- Cross pin of a prosthetic ankle, fixed in a fork and carrying a spherical bearing at its middle.
- Distances are from the middle of the pin.
- Bearing ball: 10 mm bore, 9 mm wide, centred. A greased bronze bushing turns on the pin at either side, out to 13 mm.
- Fork cheeks: 10 mm reamed bores from 14 to 19.75 mm on both sides.
- An end cap closes each side in a recess that starts at 19.75 mm. An M4 × 8 screw holds it; 7 mm of the screw passes the cap.
- An M3 set screw comes down at 17.5 mm on each side and must stop the pin turning; its tip ends 4.5 mm above the pin's axis.
- 7.0 kN at mid-span at every step, 17.4 kN once at the ultimate load. Sweat and rain.
- Quantity: 3,000 a year.

Bending decides the steel. Half the load, 3.5 kN, acts over about 14.6 mm between the middle of the ball's half and the middle of a cheek. That is 51 Nm on 98 mm³, or 520 MPa at every step. Soft stainless would not last, so the pin is 420 hardened to 48 HRC, which yields near 1,300 MPa. The ultimate load just reaches that.

It is turned with grinding stock, tapped and flatted while soft, then hardened and ground to 9.99 mm to slide through the bores. At 39.6 mm long it ends 0.05 mm proud of each recess floor, so the caps tighten on the pin and do not pinch the fork.

The M4 threads are 9 mm deep and their drillings stop 8.3 mm short of the middle, so the most heavily bent section stays solid. Flats 4 mm long and 0.5 mm deep at both ends give the set screws a seat. 0.4 mm chamfers lead the pin in.

CAD program (build123d, mm):

```python
"""Pivot pin, along Z with its middle at the origin; -Y is up in the ankle."""

from build123d import *

FORK_HALF_W = 23
PIN_D, PIN_THREAD, PIN_DRILLED, TAP_DRILL, PIN_FLAT, PIN_FLAT_L = 10, 9, 11.5, 3.3, 4.5, 4
CAP_T = 3.2
PIN_HALF_L = FORK_HALF_W - CAP_T
SCREW_D = 4
SLIP = 0.01
LEAD_IN = 0.4

with BuildPart() as pin:
    Cylinder((PIN_D - SLIP) / 2, 2 * PIN_HALF_L)
    chamfer(pin.edges().filter_by(GeomType.CIRCLE), LEAD_IN)
    with Locations(*(Rot(turn, 0, 0) * Pos(0, 0, PIN_HALF_L) for turn in (0, 180))):
        Hole(SCREW_D / 2, PIN_THREAD)
        Hole(TAP_DRILL / 2, PIN_DRILLED)
    with Locations(*[(0, -PIN_FLAT, side * PIN_HALF_L) for side in (-1, 1)]):
        Box(PIN_D, PIN_D, 2 * PIN_FLAT_L, align=(Align.CENTER, Align.MAX, Align.CENTER), mode=Mode.SUBTRACT)  # flats for the set screws

result = pin.part
```
